Inside a toy robot's cab a small coil spring pulls the head back down. Its upper end needs an abutment.

Datum: the centre of the spring's upper end, X forward, Z up. The spring is 5.0 mm outside, of 0.3 mm wire, and pushes up with 0.6 to 1.5 N. A 3.7 mm stud of the moving slider, which is of greased acetal, stands inside it. The stud already reaches 9 mm above the datum and rises another 27 mm. With the slider up, its upright plate stands close behind the spring: the plate's front edge is at X −4.1 at Z −4, and further back above that.

The two cab frames meet in front. At X 7, Z −7 their screw bosses, about 7.4 mm across, leave a gap of 1.5 mm on the middle plane, and a 2.3 mm screw crosses it.

Spring and slider are in place and the frames closed before this piece goes in, so it can only come from above. Yearly need: 100,000.

Coming from above over a stud that is already there, the seat has to be a cap with a hole. It is a cup 8 mm across, whose bore is 0.4 mm wider than the spring at its floor and flares by 2° toward the mouth, so it finds the coils by itself. The 1.5 mm roof has a hole of about 4.2 mm for the stud. The risen slider's plate clears the cup's lower rim by only 0.2 mm, so the cup can't be wider.

A flat tongue, 1.5 mm thick, reaches forward and down into the gap between the frame bosses. The frames' own screw passes through its 2.6 mm hole and clamps it, so the seat needs no screw of its own. At 1.5 N and 7 mm the clamp resists only about 10 N mm.

Acetal is chosen because the stud slides past the hole at every change of form. The stud is acetal too, a pair that wears and squeaks when dry, so it relies on the slider's grease. The piece is injection moulded, parted at its top and down the sloping front edge of the tongue, with one core pin for the screw hole, which slides in from the side.

The model, in CadQuery:

```python
"""Spring seat. It is pushed down over the slider's stud once the frames are closed, and their front screw holds it.

It is drawn in its place in the truck, X forward and Z up: the centre of the spring's upper end is at (217, 0, 68).
"""

import math
import cadquery as cq

WALL = 1.5
BORE_DRAFT = 0.6
CLEAR_D = 2.6
FRAME_SCREWS = [(112.0, 64.0), (146.0, 90.0), (224.0, 61.0)]
HEAD_SPRING_X, HEAD_SHELF_Z = 217.0, 68.0
HEAD_SPRING_D = 5.0  # outside diameter

x, z = FRAME_SCREWS[2]
top = HEAD_SHELF_Z + WALL
mouth_z = HEAD_SHELF_Z - 4
slope = math.tan(math.radians(BORE_DRAFT))

# Cup around the end of the spring
cup = (
    cq.Workplane("XZ", origin=(HEAD_SPRING_X, 0, 0))
    .polyline([(0, mouth_z), (4 - (top - mouth_z) * slope, mouth_z), (4, top), (0, top)])
    .close()
    .revolve(360, (0, 0), (0, 1))
)

# Web that reaches to the frames' front screw
web = (
    cq.Workplane("XZ")
    .polyline([
        (HEAD_SPRING_X + 3, top),
        (x, top),
        (x + 3.2, z + 3),
        (x + 3, z - 3.2),
        (x - 3, z - 3.2),
        (HEAD_SPRING_X + 3, z + 3),
    ])
    .close()
    .extrude(WALL / 2, both=True)
    .edges("|Y and (not <X)")
    .fillet(2)
)

# Spring's socket with its lead-in, and the stud's hole above it
seat_r = (HEAD_SPRING_D + 0.4) / 2
mouth_r = seat_r + (HEAD_SHELF_Z - mouth_z) * math.tan(math.radians(2))
lead = 0.3
bore = (
    cq.Workplane("XZ", origin=(HEAD_SPRING_X, 0, 0))
    .polyline([
        (0, mouth_z),
        (mouth_r + lead, mouth_z),
        (mouth_r, mouth_z + lead),
        (seat_r, HEAD_SHELF_Z),
        (4.2 / 2 - WALL * slope, HEAD_SHELF_Z),
        (4.2 / 2, top),
        (0, top),
    ])
    .close()
    .revolve(360, (0, 0), (0, 1))
)

screw_hole = cq.Workplane("XZ", origin=(x, 0, z)).circle(CLEAR_D / 2).extrude(2, both=True)

result = cup.union(web).cut(bore).cut(screw_hole)
```
